We need 2,000 worms a year, two per water cannon, each turning one aiming axis.

Positions are along the worm's axis from the point where it passes the wheel's axis, motor side negative. The bronze wheel has 57 teeth of module 1.5, at 54 mm centres; its teeth are 16 wide, cut for a right-hand worm with a pressure angle of 20 degrees. The aim must hold with the motor off.

The gearmotor gives 5.4 N m. Its shaft is 10 across, ends at -25 and carries a 4 mm key, 25 long. Bearings on the motor side: 17 bore, from -52.5 to -36. On the free side: a thrust bearing of 12 bore from 22.5 to 31.5, then a radial bearing of 10 bore from 32 to 40, then a 10 mm lip seal to 45.6. The closing plug's hole is 10.2 and its outer face is at 54.5. The worm goes in from the motor side, through a 28 bore.

At 90 N m on the wheel the thrust is 2.1 kN, either way. If power fails, someone must turn it with a spanner.

Holding the aim asks for a small lead angle, so the thread has one start. At 54 mm centres the pitch diameter comes to 22.3 and the lead angle to 3.9 degrees, which holds down to a mesh friction of 0.064. The thread is 25.3 across and 30 long, and passes the 28 bore.

I turn it from 420 stainless, harden it to run against bronze, and grind the journals.

The motor shaft enters a 10 mm socket, 30 deep, so the motor-side bearings sit directly over the joint. The keyway's corners leave 1.4 mm of wall under the 17 journal. A slotting tool needs a groove to run out into. The keyway's corners lie on a 14.2 circle, so a groove 14 across would be 0.1 mm a side too shallow, and the tool's corners would run into solid steel. The groove is therefore 14.5 across, and lies under the 25 collar, where 5.25 mm of wall remains. The collar's shoulder and the one at 22.5 pass the thrust to the bearings.

The free end passes the plug and finishes in a hexagon, 8 across flats and 6 long, for the spanner. A small centre hole supports it in the lathe.

The part in build123d (millimetres):

```python
"""Worm."""

from functools import cache
from math import cos, pi, radians, tan
from build123d import *

DOWN = (Align.CENTER, Align.CENTER, Align.MAX)
CUT = Mode.SUBTRACT
WORM_OFFSET = 54
MOTOR_BEARING, END_BEARING = (17, 30, 7), (10, 26, 8)  # 6903 and 6000, for the worm's radial load only
MOTOR_THRUST = (17, 30, 9)
END_THRUST = (12, 26, 9)
WORM_SHIM_T = 0.5
MODULE, TEETH, LEAD_ANGLE, PRESSURE_ANGLE, BACKLASH = 1.5, 57, 3.9, 20, 0.1
WHEEL_PITCH_D = MODULE * TEETH / cos(radians(LEAD_ANGLE))
WORM_PITCH_D = 2 * WORM_OFFSET - WHEEL_PITCH_D
WORM_D, WORM_ROOT_D = WORM_PITCH_D + 2 * MODULE, WORM_PITCH_D - 2.5 * MODULE
LEAD = pi * MODULE / cos(radians(LEAD_ANGLE))
WORM_GAP = LEAD / 2 - 2.5 * MODULE * tan(radians(PRESSURE_ANGLE)) + BACKLASH  # width at the root
WORM_HALF, WORM_NECK_D, WORM_COLLAR_D, WORM_COLLAR_END = 15, 18.4, 25, -21
WORM_START, WORM_TIP, WORM_HEX, WORM_HEX_L, END_BEARING_X = -52.5, 61, 8, 6, 32
SOCKET_DEPTH = 30
DRIVE_KEY = 4
DRIVE_KEYWAY_L = 26.5
DRIVE_KEYWAY_DEPTH = 1.8
CHIP_GROOVE = (14.5, WORM_START + DRIVE_KEYWAY_L - 0.5, WORM_START + DRIVE_KEYWAY_L + 2.5)  # for the slotting tool to run out in; clears the keyway's corners, which lie on a 14.2 circle
END_CLIP_X = END_BEARING_X + END_BEARING[2]
PLUG_START = END_CLIP_X + 1.6
SHAFT_SEAL = (10, 18, 4)
SHAFT_D = 10


def chamfered(outline):
    """(radius, z) corners of a turned outline given as (diameter, z) or (diameter, z, chamfer)."""
    corners, points = [Vector(p[0] / 2, p[1]) for p in outline], []
    for k, (corner, given) in enumerate(zip(corners, outline)):
        neighbours = (corners[k - 1], corners[(k + 1) % len(corners)])
        points += [corner + (n - corner).normalized() * given[2] for n in neighbours] if len(given) > 2 else [corner]
    return [(p.X, p.Y) for p in points]


def turned(outside, inside=None):
    """Half section of a turned piece. Both outlines run toward +z; a solid piece has no inside."""
    inside = inside or [(0, outside[0][1]), (0, outside[-1][1])]
    with BuildSketch(Plane.XZ) as section:
        Polygon(*chamfered(outside + inside[::-1]), align=None)
    return section.sketch


def band(d0, d1, z0, z1):
    """Half section of a plain ring or groove."""
    return turned([(max(d0, d1), z0), (max(d0, d1), z1)], [(min(d0, d1), z0), (min(d0, d1), z1)])


MOTOR_BEARING_END = WORM_START + MOTOR_BEARING[2]
MOTOR_SHOULDER = MOTOR_BEARING_END + WORM_SHIM_T + MOTOR_THRUST[2]
END_SHOULDER = END_BEARING_X - WORM_SHIM_T - END_THRUST[2]
END_SEAT_START = END_SHOULDER + 5
SEAL_LAND_END = PLUG_START + SHAFT_SEAL[2] + 1
JOURNALS = [(MOTOR_BEARING[0] + 0.01, WORM_START, MOTOR_SHOULDER), (END_THRUST[0] + 0.01, END_SHOULDER, END_SEAT_START), (END_BEARING[0] + 0.01, END_SEAT_START, SEAL_LAND_END)]
WORM_OUT = [(JOURNALS[0][0], WORM_START, 0.4), (JOURNALS[0][0], MOTOR_SHOULDER), (WORM_COLLAR_D, MOTOR_SHOULDER, 0.3), (WORM_COLLAR_D, WORM_COLLAR_END),
            (WORM_NECK_D, WORM_COLLAR_END), (WORM_NECK_D, -WORM_HALF), (WORM_D, -WORM_HALF, 2), (WORM_D, WORM_HALF, 2), (WORM_NECK_D, WORM_HALF), (WORM_NECK_D, END_SHOULDER, 0.3),
            (JOURNALS[1][0], END_SHOULDER), (JOURNALS[1][0], END_SEAT_START, 0.4), (JOURNALS[2][0], END_SEAT_START), (JOURNALS[2][0], SEAL_LAND_END),
            (END_BEARING[0] - 0.2, SEAL_LAND_END + 0.5), (END_BEARING[0] - 0.2, WORM_TIP, 0.5)]
CENTRE_D = 3  # centre hole in the worm's free end


@cache
def make_worm():
    rise = WORM_D / 2 + 0.5 - WORM_ROOT_D / 2
    flare = rise * tan(radians(PRESSURE_ANGLE))
    with BuildSketch(Plane.XZ) as gap:
        with Locations((WORM_ROOT_D / 2, 0)):
            Polygon((0, -WORM_GAP / 2), (rise, -WORM_GAP / 2 - flare), (rise, WORM_GAP / 2 + flare), (0, WORM_GAP / 2), align=None)
    turn = Solid.sweep(gap.sketch.face(), Wire(Edge.make_helix(LEAD, LEAD, WORM_PITCH_D / 2)), is_frenet=True)
    with BuildPart() as worm:
        revolve(turned(WORM_OUT), Axis.Z)
        for k in range(-4, 4):
            add(Pos(0, 0, k * LEAD) * turn, mode=CUT)
        bottom = WORM_START + SOCKET_DEPTH
        revolve(turned([(SHAFT_D + 0.8, WORM_START), (SHAFT_D, WORM_START + 0.4), (SHAFT_D, bottom), (0.01, bottom + 0.18 * SHAFT_D)]), Axis.Z, mode=CUT)
        revolve(band(SHAFT_D - 1, *CHIP_GROOVE), Axis.Z, mode=CUT)
        with Locations((0, 0, WORM_START)):
            Box(SHAFT_D / 2 + DRIVE_KEYWAY_DEPTH, DRIVE_KEY, DRIVE_KEYWAY_L, align=(Align.MIN, Align.CENTER, Align.MIN), mode=CUT)
        with BuildSketch(Plane.XY.offset(WORM_TIP)):  # hexagon for aiming by hand
            Circle(END_BEARING[0])
            RegularPolygon(WORM_HEX / 2, 6, major_radius=False, mode=CUT)
        extrude(amount=-WORM_HEX_L, mode=CUT)
        with Locations((0, 0, WORM_TIP)):
            Cone(0, CENTRE_D / 2, CENTRE_D / 2 / tan(radians(30)), align=DOWN, mode=CUT)
    return worm.part


result = make_worm()
```
